This part holds a drone's tilting camera and its video antenna above a circuit board.

- Datum: craft's centre, z = 0 on the board's top face, y to the tail.
- Fixing points: screws with 2.0 mm shoulders up to z 1.0 and 3.7 mm heads at (±18.0, 0) and (0, 18.0).
- Camera: 10 mm wide and high, with an M1.4 thread in each side on the axis y -2.0, z 7.3. Its back is 3 mm behind that axis. Tilt must hold anywhere from 25° to 40° up, with a lower stop near 20°.
- Antenna: soft 3.0 mm stem, 5.5 mm long, under a 4.4 mm shoulder that seats at (0, 14.4, 8.3). It points rearward, 40° up, and its cable leaves from the stem's end.
- Keep clear: hot chips around (-5.6, 5.6) and (5, 7.2); beside the camera, a cover 8.5 mm from the centre.
- Load: 2 N on the camera; vibration.
- 20,000 needed yearly.

Three fixing points suggest a T-shaped bridge. Its arms are 3.7 mm wide and 1 mm thick, and they pass clear of the chips. Holes of 2.2 mm clear the screw shoulders.

Two cheeks, 1.1 mm thick, stand 10 mm apart at the pivot. The side screws pull them onto the camera, so friction holds any angle. Polypropylene lets them bend in without cracking. A cross rib 2.5 mm above the board meets the camera's heel at 20°, and the rear leg thickens toward it.

The antenna's stem presses into a 2.9 mm socket, 0.1 mm tight, up to its shoulder. The socket runs right through its block, so the cable leaves at the front. A pocket from below thins the block.

The part is injection moulded, with drafted cheeks and a pin from each side for the screw holes. The socket slants at 40°, where neither the mould's pull nor those pins can form it, so it is drilled afterwards in a jig.

The part in CadQuery (millimetres):

```python
"""Camera mount. A three-legged bridge over the board, with two cheeks that clamp the camera, a rib that stops it and a socket for the antenna.

Here z = 0 lies 14.9 mm below the brief's datum, the top face of the board under the mount. BOARD_Z and BOARD_T belong to a second board, below that one."""

from math import acos, atan2, cos, hypot, radians, sin, sqrt, tan
import cadquery as cq

DRAFT = 0.8
HOLES = 25.5
BOARD_Z = 10.9
BOARD_T = 1.2
BOARD_SCREW = HOLES / sqrt(2)
GROMMET_TOP = 2
SHOULDER_HOLE = 2.2
VIDEO_Z = BOARD_Z + BOARD_T + GROMMET_TOP
VIDEO_T = 0.8
RIM = VIDEO_Z + VIDEO_T  # top face of the board under the mount, the brief's z = 0
CLEAR_D = 1.6
FOOT_T = 1
TILT = 30
LENS_AT = (0, -10.2, 26.9)
AERIAL_AT = (0, 14.4, 23.2)
AERIAL_ANGLE = 40
AERIAL_BASE = 4.4
CAMERA_W, CAMERA_L, PIVOT = 10, 12.5, 9.5
MOUNT_W, CHEEK_T = 3.7, 1.1
CHEEK_R = 2.1
CHEEK_FOOT = (-4.4, 2.0)
TILT_LOW = 20
STEM_L = 5.5
SOCKET_D = 2.9
SOCKET_Y = (9.4, 15.6)
SOCKET_CORE = (13.2, 3.6)  # place and depth of the pocket under it
LENS = cq.Plane(LENS_AT, (1, 0, 0), (0, -cos(radians(TILT)), sin(radians(TILT))))
AERIAL = cq.Plane(AERIAL_AT, (1, 0, 0), (0, cos(radians(AERIAL_ANGLE)), sin(radians(AERIAL_ANGLE))))
PIVOT_AT = LENS.toWorldCoords((0, 0, -PIVOT))
HEEL = cq.Vector(
    (
        cq.Location(PIVOT_AT, cq.Vector(1, 0, 0), -TILT_LOW)
        * cq.Location(cq.Vector(0, CAMERA_L - PIVOT, 1 - CAMERA_W / 2))
    ).toTuple()[0]
)


def flared(width, foot, top, angle, middle=0):
    """A section that is width wide at its foot and opens upward by angle a side."""
    more = (top - foot) * tan(radians(angle))
    return [(middle - width / 2, foot), (middle + width / 2, foot), (middle + width / 2 + more, top), (middle - width / 2 - more, top)]


def tangent_point(y, z, side):
    """Where the line from (y, z) touches the round top of the cheek."""
    dy, dz = y - PIVOT_AT.y, z - PIVOT_AT.z
    angle = atan2(dz, dy) + side * acos(CHEEK_R / hypot(dy, dz))
    return PIVOT_AT.y + CHEEK_R * cos(angle), PIVOT_AT.z + CHEEK_R * sin(angle)


def under_aerial(width):
    """A round-topped wedge along the antenna's axis that reaches down past the mount's underside."""
    left, right, low_right, low_left = flared(width, 0, 16, 1)
    return (
        cq.Workplane(AERIAL)
        .moveTo(*left)
        .threePointArc((0, -width / 2), right)
        .lineTo(*low_right)
        .lineTo(*low_left)
        .close()
        .extrude(-10)
    )


front, back = CHEEK_FOOT
cheek = (
    cq.Workplane("YZ", origin=(CAMERA_W / 2, 0, 0))
    .moveTo(front, RIM)
    .lineTo(back, RIM)
    .lineTo(back, RIM + FOOT_T)
    .lineTo(*tangent_point(back, RIM + FOOT_T, 1))
    .threePointArc((PIVOT_AT.y, PIVOT_AT.z + CHEEK_R), tangent_point(front, RIM + FOOT_T, -1))
    .lineTo(front, RIM + FOOT_T)
    .close()
    .extrude(2 * CHEEK_T, both=True)
)
# drafted on both faces
cheek = cheek.intersect(
    cq.Workplane("XZ")
    .polyline(flared(CHEEK_T + 0.16, RIM, 2 * PIVOT_AT.z - RIM, -0.6, (CAMERA_W + CHEEK_T) / 2))
    .close()
    .extrude(CAMERA_W, both=True)
)
cheek = cheek.cut(
    cq.Workplane("YZ", origin=PIVOT_AT.toTuple()).circle(CLEAR_D / 2).extrude(CAMERA_W, both=True)
)

legs = (
    cq.Workplane("XY", origin=(0, 0, RIM))
    .slot2D(2 * BOARD_SCREW + MOUNT_W, MOUNT_W)
    .extrude(FOOT_T)
    .moveTo(0, BOARD_SCREW / 2)
    .slot2D(BOARD_SCREW + MOUNT_W, MOUNT_W, 90)
    .extrude(FOOT_T)
    .pushPoints([(BOARD_SCREW, 0), (0, BOARD_SCREW), (-BOARD_SCREW, 0)])
    .circle(SHOULDER_HOLE / 2)
    .cutBlind(FOOT_T)
)

heel_h = HEEL.z - RIM - FOOT_T
heel_w = CAMERA_W + CHEEK_T / 2
flare = 2 * heel_h * tan(radians(DRAFT))
heel = (
    cq.Workplane("XY", origin=(0, HEEL.y + 2.2 / 2, RIM + FOOT_T))
    .rect(heel_w + flare, 2.2 + flare)
    .workplane(offset=heel_h)
    .rect(heel_w, 2.2)
    .loft()
)

# the rear leg thickens toward the rib
rib = (
    cq.Workplane("YZ")
    .polyline([(1, RIM + FOOT_T), (BOARD_SCREW - 2, RIM + FOOT_T), (1, HEEL.z)])
    .close()
    .extrude(MOUNT_W / 2, both=True)
)

socket = (
    cq.Workplane("XY", origin=(0, sum(SOCKET_Y) / 2, RIM))
    .rect(2 * AERIAL_BASE, SOCKET_Y[1] - SOCKET_Y[0])
    .extrude(12, taper=DRAFT)
    .intersect(under_aerial(AERIAL_BASE))
    .cut(cq.Workplane(AERIAL).circle(SOCKET_D / 2).extrude(-2 * STEM_L))
)
socket_core = cq.Solid.makeCone(1.3, 1.1, SOCKET_CORE[1], cq.Vector(0, SOCKET_CORE[0], RIM), cq.Vector(0, 0, 1))

result = (
    legs.union(cheek)
    .union(cheek.mirror("YZ"))
    .union(heel)
    .union(rib)
    .union(socket)
    .cut(cq.Workplane(obj=socket_core))
)
```
